Design the fixed part above a robot thumb's swinging base. It guides the base's upper pivot and carries the motor that bends the thumb. Datum: the swing axis and the base's top face; y points to the frame.
- Pivot: steel, 7.97 mm diameter, 2.4 mm high. Swing 100°.
- On the axis above it turns a gear of 12.5 mm outside diameter, from z 2.4 to 4.2, with a 6 mm hub up to 7.4.
- An equal gear meshes at y 11.5, on the motor's shaft. The shaft ends 4.9 mm from the motor's face, level with the gears' underside. The motor stands upright above and has an M10 x 0.5 nose, 2.8 mm long.
- Frame: front face at y 8.2, with a window 12.4 mm wide, which widens to 14.1 mm from z 1.8 to 5 for the motor's gear, and M2 threads at x ±10.2, z 5.
- Room in front of the axis: 7 mm.
- Knock: 210 N across the pivot.
- 200 a year, indoors.

One piece holds both the pivot and the motor, so the gears' 11.5 mm spacing depends on a single milling job. It is phosphor bronze because the steel pivot turns directly in it, and it is nickel plated outside. The 8 mm bore and the motor's M10 x 0.5 thread are masked for this, so the pivot runs on bare bronze and keeps its 0.03 mm of play.

The lower plate is 2.15 mm thick, fits under the gear and stays 0.05 mm above the base. Its 8 mm bore bears 210 / (8 × 1.85) = 14 MPa in a knock, after the lead-in.

Above it the bracket is open, 12.9 mm wide, which leaves the gears 0.2 mm all round. The motor's deck reaches through the frame's window and is 2.8 mm thick, as long as the nose. Its top lies at 7.3 mm, which puts the shaft's end level with the gears' underside.

The deck is 12.34 mm wide, so the window locates it sideways with 0.03 mm a side. Two ears, 3 mm thick, take M2 screws from the front. The bracket is symmetrical and serves a left or a right thumb.

The model, in OpenSCAD:

```openscad
// Thumb motor bracket.  About the swing axis; z = 0 lies 8 below the base's top face.

$fn = 96;

RUN = 0.03;
LEAD_IN = 0.3;
NOSE_D = 10;
NOSE_L = 2.8;
SWING = [16, -14.5, 52];
BASE_TOP = 8;
MODULE = 0.5;
SPUR_TEETH = 23;
SPUR_APART = MODULE * SPUR_TEETH;
SPUR_ROOM = MODULE * (SPUR_TEETH + 2) + 0.4;
PIVOT_D = 8;
PIVOT_PLAY = 0.05;
UPPER_PLATE = 10.2;
UPPER_DECK = 12.5;
UPPER_SCREWS = [10.2, 13];
EAR_T = 3;
UPPER_TOP = UPPER_DECK + NOSE_L;
PLATE_FRONT = -6.3;
WINDOW_W = 12.4;
eps = 0.01;

SEAT_Y = PLATE_FRONT - SWING[1];  // where the bracket sits on the frame, from the swing axis

half = WINDOW_W / 2 - RUN;
end = UPPER_SCREWS[0] + 2.2;
front = SEAT_Y - EAR_T;
bottom = BASE_TOP + PIVOT_PLAY;

function xy(p) = [p[0], p[1]];
function unit(v) = v / norm(v);

// The arc that rounds corner p between its neighbours a and b.
function rounded(a, p, b, r) =
    let (
        u = unit(a - p),
        v = unit(b - p),
        h = acos(u * v) / 2,
        centre = p + unit(u + v) * r / sin(h),
        start = p + u * r / tan(h) - centre,
        from = atan2(start[1], start[0]),
        sweep = sign(cross(p - a, b - p)) * (180 - 2 * h),
        n = ceil($fn * abs(sweep) / 360)
    )
    [for (i = [0 : n]) centre + r * [cos(from + sweep * i / n), sin(from + sweep * i / n)]];

// A closed polygon; a third number rounds that corner.
module outline(points) {
    n = len(points);
    polygon([
        for (i = [0 : n - 1])
            let (p = points[i])
            each len(p) > 2
                ? rounded(xy(points[(i + n - 1) % n]), xy(p), xy(points[(i + 1) % n]), p[2])
                : [p]
    ]);
}

module spur_room() {
    translate([0, SPUR_APART]) circle(d = SPUR_ROOM);
}

module plate() {
    difference() {
        outline([
            [-6.2, -6.2, 6], [6.2, -6.2, 6], [6.2, front - 1.8, 2], [8, front],
            [8, SEAT_Y], [-8, SEAT_Y], [-8, front], [-6.2, front - 1.8, 2]
        ]);
        circle(d = PIVOT_D);
        spur_room();
    }
}

module ears() {
    difference() {
        outline([[-end, front], [end, front], [end, SEAT_Y], [-end, SEAT_Y]]);
        circle(d = SPUR_ROOM);
        spur_room();
    }
}

// The deck that lies in the frame's window, with the ears' upper part.
module deck() {
    difference() {
        union() {
            difference() {
                outline([
                    [-end, front], [end, front], [end, SEAT_Y], [half, SEAT_Y],
                    [half, SPUR_APART + half, 6], [-half, SPUR_APART + half, 6],
                    [-half, SEAT_Y], [-end, SEAT_Y]
                ]);
                circle(d = SPUR_ROOM);
            }
            translate([0, SPUR_APART]) circle(r = half - 0.2);
        }
        translate([0, SPUR_APART]) circle(d = NOSE_D);
    }
}

// A 90 degree countersink of that diameter at z = 0, which narrows upwards.
module sink(d) {
    translate([0, 0, -0.5]) cylinder(h = d / 2 + 0.5, r1 = d / 2 + 0.5, r2 = 0);
}

difference() {
    union() {
        translate([0, 0, bottom]) linear_extrude(UPPER_PLATE - bottom) plate();
        translate([0, 0, UPPER_PLATE]) linear_extrude(UPPER_DECK - UPPER_PLATE) ears();
        translate([0, 0, UPPER_DECK]) linear_extrude(UPPER_TOP - UPPER_DECK) deck();
    }
    translate([0, 0, bottom]) sink(PIVOT_D + 2 * LEAD_IN);
    for (way = [1, -1])
        translate([way * UPPER_SCREWS[0], 0, UPPER_SCREWS[1]])
            rotate([-90, 0, 0])
                cylinder(d = 2.2, h = SEAT_Y + eps);
}
```
